Between two leaves of a cabinet stands a post that both close against. For service a ring 804 mm across has to come out there, so the post must come away quickly and return to the same place. Heights are from the floor.

- Below: sill top at 110 mm, with a fixed peg 29.4 mm square and 10 mm high, its upright edges rounded to 4 mm.
- Above: a bar 20 mm square, from 2110 to 2130 mm, lies against the post's front face. It has an M6 thread at 2120 mm. Behind it there is 200 mm of free height.
- The leaves need a face 40 mm wide.
- A panel's latch tongue, 4 mm thick and 20 mm wide, turns up into the post's side. Its axis is 46 mm from the post's middle at 1108 mm, and it reaches 42 mm. Its front side lies 17 mm behind the post's front face.
- A door switch sits on the rear face, on two M5 screws 64 mm apart about 2040 mm. Its cable has a plug.
- The post must fit cabinets of either hand. 40 a year.

A length of 40 x 40 x 5 mm S235 tube does nearly all of this. Its 30 mm inside drops over the 29.4 mm peg, which fixes the foot without a screw. That leaves 0.3 mm a side, less than the weld bead inside such tube can take up, so the lowest 12 mm must first be dressed inside to 30 mm square, with corners no rounder than the peg's. The post is 2020 mm long, from the sill to the bar's top.

One M6 screw holds the head. Its head bears inside the front wall, through a 6.6 mm hole, and reaches there through a 12 mm hole in the rear wall. With it out and the switch unplugged, the post lifts over the peg and comes away inward.

The tongue enters the tube by 16 mm. As it turns up it sweeps from about 35 mm below its axis to 10 mm above, so the slot is 6 mm wide and runs from 1065 to 1121 mm. It is cut through both sides, which suits either hand. As drawn it lies in the middle of the side, 17 to 23 mm behind the front face. The tongue lies at 17 to 21 mm, so it has no play in front, and the powder coat takes up more: it may not go in. The slot must move 1 mm forward, to 16 to 22 mm, which leaves 1 mm before and behind the tongue.

The 5 mm wall gives the switch's M5 threads one diameter of depth. Sawn, dressed inside at the foot, drilled, tapped, slotted, then powder coated with the threads masked.

CAD program (FreeCAD, mm):

```python
"""Service mullion."""

import FreeCAD as App
import Part
from FreeCAD import Vector

TUBE = 40
TUBE_WALL = 5
CLEAR = {3: 3.4, 4: 4.5, 5: 5.5, 6: 6.6, 8: 9, 10: 11, 12: 13.5}  # clearance holes
SILL_TOP = 110
HEAD_RAIL, HEAD_Z = 20, 2110
FASCIA_Z = HEAD_Z + HEAD_RAIL
LATCH_Z = 1064
CAM_UP = 44
CAM_SLOT, CAM_SLOT_Z = (6, 56, 2.5), LATCH_Z + CAM_UP - 15
SENSOR_PITCH = 64
DOOR_SENSOR_Z = 2040


def pad(w, h, r, start, end):
    """A bar along Z, centred on the axis, with its long edges rounded."""
    bar = Part.makeBox(w, h, end - start, Vector(-w / 2, -h / 2, start))
    return bar.makeFillet(r, [e for e in bar.Edges if e.BoundBox.ZLength > 1])


def tube(start, end, side=TUBE, wall=TUBE_WALL):
    inside = side - 2 * wall
    return pad(side, side, wall + 1, start, end).cut(pad(inside, inside, 1, start, end))


def make_service_mullion():
    """One screw holds it, so that it comes out quickly to let the 804 mm ring pass. Z is the height from the floor, +Y the front."""
    mullion = tube(SILL_TOP, FASCIA_Z)

    # the slot's width lies along Y, its height along Z and its depth along X
    across = App.Placement(Vector(0, 0, CAM_SLOT_Z), App.Rotation(Vector(1, 1, 1), 120))
    cuts = [pad(*CAM_SLOT, -TUBE, TUBE).transformed(across.toMatrix())]

    for z in (DOOR_SENSOR_Z - SENSOR_PITCH / 2, DOOR_SENSOR_Z + SENSOR_PITCH / 2):
        cuts.append(Part.makeCylinder(5 / 2, 2 * TUBE, Vector(0, -TUBE, z), Vector(0, 1, 0)))

    for d, side in ((CLEAR[6], 1), (12, -1)):  # the screw's head passes the rear wall
        cuts.append(Part.makeCylinder(d / 2, TUBE, Vector(0, 0, HEAD_Z + HEAD_RAIL / 2), Vector(0, side, 0)))

    for tool in cuts:
        mullion = mullion.cut(tool)
    return mullion


result = make_service_mullion()
Part.show(result)
```
